Gear oil and pipe water must be kept apart where a 20 mm ground, chromed axle leaves its bearing housing at 50 rpm. Take the outer face of the bearing's outer ring as zero. A 0.5 mm shim, 37 mm inside and 47 mm outside, lies on it. The housing's 47 mm bore ends at 9 mm, where a 4 mm plate with a 40.3 mm hole is screwed across it; from 15 mm on, a 25 mm sleeve turns with the axle. The piece also has to hold shim and bearing in place against 600 N of end thrust, passing it to that plate. We need 96 a year.

A standard 20 x 35 x 7 lip seal suits the shaft, so this piece is the ring that adapts it to the 47 mm bore. It is turned from 6061-T6. The seal's seat and the outside are cut in one chucking, so the lip runs true to the axle.

The body is 46.95 mm across and 8.5 mm long, which fills the room between shim and plate; its inner face bears on the shim. The shoulder, from 40 to 46.95 mm, hands the thrust to the plate. A 40 mm pilot passes 4 mm into the plate's hole and centres the two.

The seal's pocket is 8 mm deep, so the 7 mm seal sits 1 mm clear of the end. Outside it, a 4.5 mm wall with a 22 mm hole shields the lip, 1 mm clear of the axle all round. A 43 x 2 O-ring, squeezed 0.4 mm, closes the path round the outside.

CAD program (CadQuery, mm):

```python
"""Seal carrier: z = 0 is its inner face, on the shim and so 0.5 mm out from the bearing's outer ring; +z points outward along the axle."""

import cadquery as cq

LEAD_IN = 0.5
AXLE_BEARING = (20, 47, 14, 28.6)
SEAL = (20, 35, 7)
BEARING_X = 87
AXLE_SHIM = (37, 47, 0.5)  # DIN 988, one outside each of the axle's two bearings, picked to place the axle lengthwise within 0.05 and to leave 0.05 of end play
BRACKET_X = 110
CARRIER_PILOT, CARRIER_HOLE, CARRIER_GROOVE = 40, 22, (AXLE_BEARING[1] - 3.2, 4, 6.65)  # O-ring 43 x 2: root, from, to
BRACKET_T = 4


CARRIER_L = BRACKET_X - BEARING_X - AXLE_BEARING[2] - AXLE_SHIM[2]

outside, end = AXLE_BEARING[1] - 0.05, CARRIER_L + BRACKET_T
root, z0, z1 = CARRIER_GROOVE

# The half section, from corners (radius, height)
result = (
    cq.Workplane("XZ")
    .polyline([
        (SEAL[1] / 2, LEAD_IN),
        (SEAL[1] / 2 + LEAD_IN, 0),
        (outside / 2 - LEAD_IN, 0),
        (outside / 2, LEAD_IN),
        (outside / 2, z0),
        (root / 2, z0),
        (root / 2, z1),
        (outside / 2, z1),
        (outside / 2, CARRIER_L),
        (CARRIER_PILOT / 2, CARRIER_L),
        (CARRIER_PILOT / 2, end - LEAD_IN),
        (CARRIER_PILOT / 2 - LEAD_IN, end),
        (CARRIER_HOLE / 2, end),
        (CARRIER_HOLE / 2, SEAL[2] + 1),
        (SEAL[1] / 2, SEAL[2] + 1),
    ])
    .close()
    .revolve(360, (0, 0, 0), (0, 1, 0))
)
```
